In a pool-cleaning robot this axle locks a track wheel to a cleaning roller through the side frame, 40,000 a year, and a dealer must be able to pull it from outside. With the wheel's back face as zero and outward positive, the wheel's bore is 17.85 mm and widens by 0.6 degrees a side, becomes a hexagon 18.5 mm across flats from 22 mm, and ends at 34 mm, where the wheel's hub is 24.5 mm across; the frame's plain bearing, of glass-filled polypropylene and 16.2 mm at its narrowest, lies from −17 to −0.3 mm; the roller's hub has a hexagonal hole, 13.1 mm across flats at its inner end and 13.4 mm at its mouth, from −17.5 to −33.5 mm and is open behind. A jam puts 4.8 N m through it at 43 rpm, with only pool water to lubricate the bearing.

Because the axle is its own bearing surface, I choose acetal, which runs wet without grease. The glass in the frame's plastic can scour it, so the wear is to be tested. It steps down from outside to inside, so it pushes in through wheel, frame and hub in one movement: an 18.4 mm hexagon for the wheel, a 16 mm journal, and a 13 mm hexagon for the roller.

It is moulded lying down, in a tool that opens along the slot, so the journal needs no draft. Two flats of each hexagon, the slot's sides, the notches' backs, the barbs and every face square to the axle, such as the head's two, lie along the draw, though, and have none as drawn: they need 0.5 degrees, at most 0.1 mm on each face, before the tool is cut. A side core hollows it from the head to keep the walls even.

A 3 mm slot splits the inner end into two legs with barbs 0.7 mm proud, which snap behind the roller's hub. The slot makes the weakest section, at the hub's mouth. Two legs of about 35 mm², some 8.5 mm apart, carry 4.8 N m at an average shear of 16 MPa. A square step on them, even one of 0.4 mm with a bevelled edge, doesn't press the legs inward: it locks the axle, and the dealer can't pull it without breaking something. So the barbs' whole holding face slopes at 45 degrees, from the hexagon's flat to the full 0.7 mm. To pass the hub, each leg bends in by 0.65 mm, which takes about 50 N. At a friction of 0.25 the two let go at 2 × 50 × 1.25 / 0.75, or about 170 N.

The 23 mm head lies flat on the wheel's wider hub, and a plain rim gives a blade no hold. So it has two straight notches under its rim, parallel to the slot, 1.5 mm high and 2 mm deep. A 4 mm screwdriver reaches them past the wheel's spokes, some 20 degrees aslant. The head is 4 mm thick, which leaves 2.5 mm above each notch and keeps it 1 mm inside the wheel's face. If one blade lifts the rim's edge with all 170 N, spread over 8 mm, the rim bends at 6 × 170 × 2 / (8 × 2.5²), or about 41 MPa, and acetal yields at some 65 MPa; a 3 mm head comes to 113 MPa. The force that prises it out is to be tested.

The model, in CadQuery:

```python
"""Wheel axle. A second hexagon keys the wheel to the roller: the rear roller to the wheel on one side of the robot, the front roller to the one on the other side."""

import math
import cadquery as cq

LEAST_DRAFT = 0.6
TRACK_IN = 159
TRACK_WIDE = 40
WHEEL_Y, HUB_Y = 160, 142.5  # the wheel's back, the roller hub's face
WHEEL_SEAT, SEAT_LONG, WHEEL_HEX, JOURNAL_D, ROLLER_HEX = 17.6, 22, 18.4, 16, 13


def over_corners(flats):
    return 2 * flats / math.sqrt(3)


def slope(degrees):
    return math.tan(math.radians(degrees))


HUB_LONG = 16
AXLE_HEAD = TRACK_IN + TRACK_WIDE - 5 - WHEEL_Y
AXLE_CATCH = HUB_Y - HUB_LONG - 0.15 - WHEEL_Y


def axle_bore():
    top, bottom = AXLE_HEAD + 4, AXLE_CATCH - 6
    return (
        cq.Workplane("XZ")
        .polyline([
            (0, top),
            (12.6 / 2, top),
            (12.6 / 2 - (top + 1) * slope(LEAST_DRAFT), -1),
            (9 / 2 - slope(LEAST_DRAFT), -1),
            (9 / 2 + bottom * slope(LEAST_DRAFT), bottom),
            (0, bottom),
        ])
        .close()
        .revolve(360, (0, 0, 0), (0, 1, 0))
    )


journal, catch = HUB_Y + 0.2 - WHEEL_Y, AXLE_CATCH

# journal, wheel seat and head
axle = (
    cq.Workplane("XZ")
    .moveTo(0, journal)
    .lineTo(JOURNAL_D / 2, journal)
    .lineTo(JOURNAL_D / 2, 0)
    .lineTo(WHEEL_SEAT / 2, 0)
    .lineTo(WHEEL_SEAT / 2 + AXLE_HEAD * slope(LEAST_DRAFT), AXLE_HEAD)
    .lineTo(11.5, AXLE_HEAD)
    .lineTo(11.5, AXLE_HEAD + 2.5)
    .tangentArcPoint((10, AXLE_HEAD + 4), relative=False)
    .lineTo(0, AXLE_HEAD + 4)
    .close()
    .revolve(360, (0, 0, 0), (0, 1, 0))
)

# hexagons for the roller, with a tapered tip, and for the wheel
roller_key = (
    cq.Workplane("XY", origin=(0, 0, catch - 1))
    .polygon(6, over_corners(ROLLER_HEX))
    .extrude(journal - catch + 1)
)
tip = (
    cq.Workplane("XY", origin=(0, 0, catch - 1))
    .polygon(6, over_corners(ROLLER_HEX))
    .workplane(offset=-4)
    .polygon(6, over_corners(ROLLER_HEX - 2 * 4 * slope(20)))
    .loft(ruled=True)
)
wheel_key = (
    cq.Workplane("XY", origin=(0, 0, SEAT_LONG + 0.3))
    .polygon(6, over_corners(WHEEL_HEX))
    .extrude(AXLE_HEAD - SEAT_LONG - 0.3)
)
axle = axle.union(roller_key).union(tip).union(wheel_key)

barb = (
    cq.Workplane("YZ")
    .polyline([(ROLLER_HEX / 2 + out, catch - down) for out, down in ((-1, -1), (0.7, 0.7), (0.7, 1.2), (-1, 5))])  # its holding face slopes at 45 degrees, so that it lets go when the head is prised out
    .close()
    .extrude(2.5, both=True)
)
axle = axle.union(barb).union(barb.mirror("XZ"))

slot = (
    cq.Workplane("XY", origin=(0, 0, catch - 8))
    .box(20, 3, journal + 5 - (catch - 8), centered=(True, True, False))
    .edges("|X")
    .fillet(1.4)
)
axle = axle.cut(axle_bore()).cut(slot)

notch = cq.Workplane("XY", origin=(0, 9.5, AXLE_HEAD - 1)).box(24, 2.5, 2.5, centered=(True, False, False))
axle = axle.cut(notch).cut(notch.mirror("XZ"))  # notches under the rim, for the blade that prises it out

result = axle
```
